Design the round push key for a centrifuge's sealed control panel, four to a machine and 12,000 a year. It passes a finger's press, up to about 4.5 N, from a flexible foil to a tactile switch with 0.25 mm of travel. Depths run from the panel's outer face: foil underside at 0.4 mm, panel inner face at 3 mm, top of the switch button at 1.5 mm, circuit board at 11 mm. The hole in the panel is 15 mm across. The switch body is 6 × 6 mm and 3.5 mm high on the board, with terminals on two opposite sides only. The key can't be allowed to fall out before the foil is on, and a hard thumb push must not crush the switch.

The foil seals the panel, so the key only has to move freely and protect its switch. It is an injection-moulded ABS cap, 14.5 mm across, which leaves 0.25 mm all round in the hole. Its top lies 0.05 mm under the foil, so the foil stays flat at rest.

A flange 16.5 mm across sits 0.5 mm behind the panel and keeps the key captive. The cap is hollow, with 1.5 mm side walls and a top about 1 mm thick, whose underside rests on the switch button.

Two feet reach down past the switch, on the sides without terminals, and stop 0.3 mm above the board. Normal travel uses 0.25 mm of that. By then the button is on its stop, and the cap's top need bend only 0.05 mm before the feet take the push to the board. Feet that stopped 0.5 mm above the board would leave 0.25 mm, and a harder push would go through the switch until the cap or the switch gave by that much. Set the final length by the measured height and travel of the bought switches. The feet taper toward their ends so that they release from the mould.

The part in build123d (millimetres):

```python
"""Round key."""

from build123d import *

CUT = Mode.SUBTRACT
SIDES = (-1, 1)
WALL = 3
FOIL_T = 0.2
OVERLAY_T = 2 * FOIL_T  # the face, laminated on an unbroken clear foil
KEY_D = 14.5
KEY_TOP = -OVERLAY_T - 0.05
KEY_TRAVEL = 0.25
POST = 8
SWITCH_H = 9.5
KEY_FLANGE = (-WALL - 1.7, -WALL - 0.5)


def level(z):
    return Plane.XY.offset(z)


long = KEY_D

# With the button on its stop, the feet are 0.05 above the board
(under, over), seat, stop = KEY_FLANGE, SWITCH_H - WALL - POST, KEY_TRAVEL + 0.05 - WALL - POST
with BuildPart() as key:
    for grow, start, end, mode in ((0, over, KEY_TOP, Mode.ADD), (1, under, over, Mode.ADD), (-1.5, under, seat, CUT)):
        for z, draft in ((start, 0), (end, 0.06)):
            with BuildSketch(level(z)):
                Ellipse(long / 2 + grow - draft, KEY_D / 2 + grow - draft) if long > KEY_D else Circle(KEY_D / 2 + grow - draft)
        loft(mode=mode)
    fillet(key.faces().sort_by(Axis.Z)[-1].edges(), 0.3)
    for s in SIDES:
        for z, inner, outer, wide in ((seat, 3.35, 6, 1.6), (under, 3.4, 6, 1.5), (stop, 3.5, 4.7, 1.35)):
            with BuildSketch(level(z)):
                with Locations((0, s * (inner + outer) / 2)):
                    Rectangle(wide, outer - inner)
        loft(ruled=True)

result = key.part
```
